This part joins a pipe camera's cable reel, handle and electrics to one side of its welded stainless cart. Datum: the reel axis, x to the rear, z up.
- Frame: a level 19 mm stainless tube, centre at z -60, straight from x -40 to 106, touching the inner face.
- Handle: an upright 19 mm tube at x -62 on the inner face, M6 bolts at z -17 and 22. It brings 100 N fore and aft, acting 420 mm above the axis.
- Inner face: reel bearing housing, 50 mm across, six M4 threads on a 35 mm circle, every 60 degrees from straight up.
- Outer face: slip ring, 44.5 mm flange lying flat, screwed through to the housing at 90, 210 and 330 degrees from x; its 7.8 mm shaft passes through.
- Junction box: M3 screws from inside it at (-34, ±10) and (43, ±16.5).
- Pendant holder: M5 bolts at (-2, 41) and (20, 41).
- Outdoors, wet. 300 a year.

Everything here mounts on a flat face, so a laser-cut sheet does the job, in 304 because it is welded to a stainless frame and stays wet. It measures 160 x 117 mm with 12 mm corners, and its lower edge reaches 6 mm below the frame tube's centre, which leaves room for a weld along the tube.

The handle's 100 N at 418 mm above the bolts' middle becomes, with its direct share of 50 N, about 1120 N on the upper of two bolts 39 mm apart. In 3 mm sheet that is 1120/(6 x 3) = 62 MPa of bearing pressure. The same 3 mm gives six turns of M3 thread, so the junction box needs no nuts behind the plate.

Three of the housing's screws lie under the slip ring's flange. Their holes are countersunk to 9.2 mm so that the flange sits flat. The other three stay plain, for the screws that pass through ring and plate. A 12 mm centre hole clears the shaft. Two further 9 mm holes are spare.

CAD program (CadQuery, mm):

```python
"""Near plate, drawn lying flat about the reel axis: x to the rear, y up (the brief's z), z from the inner face out."""

import math
import cadquery as cq

TOP_FRONT = -62
SHEET = 3
PLATE_X, PLATE_Z, PLATE_R = (-76, 84), (-66, 51), 12
HANDLE_BOLTS = (-17, 22)
HOLSTER_BOLTS, SPARE_HOLES, SPARE_D = ((-2, 41), (20, 41)), ((55, 38), (71, 38)), 9
CLEAR = {2: 2.2, 2.5: 2.7, 3: 3.4, 4: 4.5, 5: 5.5, 6: 6.6}  # clearance holes by screw size
HOUSING_PCD = 35
ROTOR_HOLE = 12
SINK_D = 9.2
JBOX_SCREWS = ((-34, -10), (-34, 10))
JBOARD_X = 43
JBOARD_HOLES = ((0, -16.5), (0, 16.5))


def polar(r, degrees):
    return r * math.cos(math.radians(degrees)), r * math.sin(math.radians(degrees))


def housing_screws(first):
    return [polar(HOUSING_PCD / 2, first + 120 * k) for k in range(3)]


def junction_screws():
    return [*JBOX_SCREWS, *((JBOARD_X + x, y) for x, y in JBOARD_HOLES)]


result = (
    cq.Workplane("XY")
    .moveTo(sum(PLATE_X) / 2, sum(PLATE_Z) / 2)
    .rect(PLATE_X[1] - PLATE_X[0], PLATE_Z[1] - PLATE_Z[0])
    .extrude(SHEET)
    .edges("|Z")
    .fillet(PLATE_R)
    .faces(">Z")
    .workplane(origin=(0, 0, SHEET))
    .pushPoints([(TOP_FRONT, z) for z in HANDLE_BOLTS])
    .hole(CLEAR[6])
    .pushPoints(HOLSTER_BOLTS)
    .hole(CLEAR[5])
    .pushPoints(housing_screws(90))
    .hole(CLEAR[4])
    .pushPoints(SPARE_HOLES)
    .hole(SPARE_D)
    .pushPoints(junction_screws())
    .hole(3)
    .pushPoints([(0, 0)])
    .hole(ROTOR_HOLE)
    .pushPoints(housing_screws(-90))  # the housing's screws lie under the slip ring's flange
    .cskHole(CLEAR[4], SINK_D, 90)
)
```
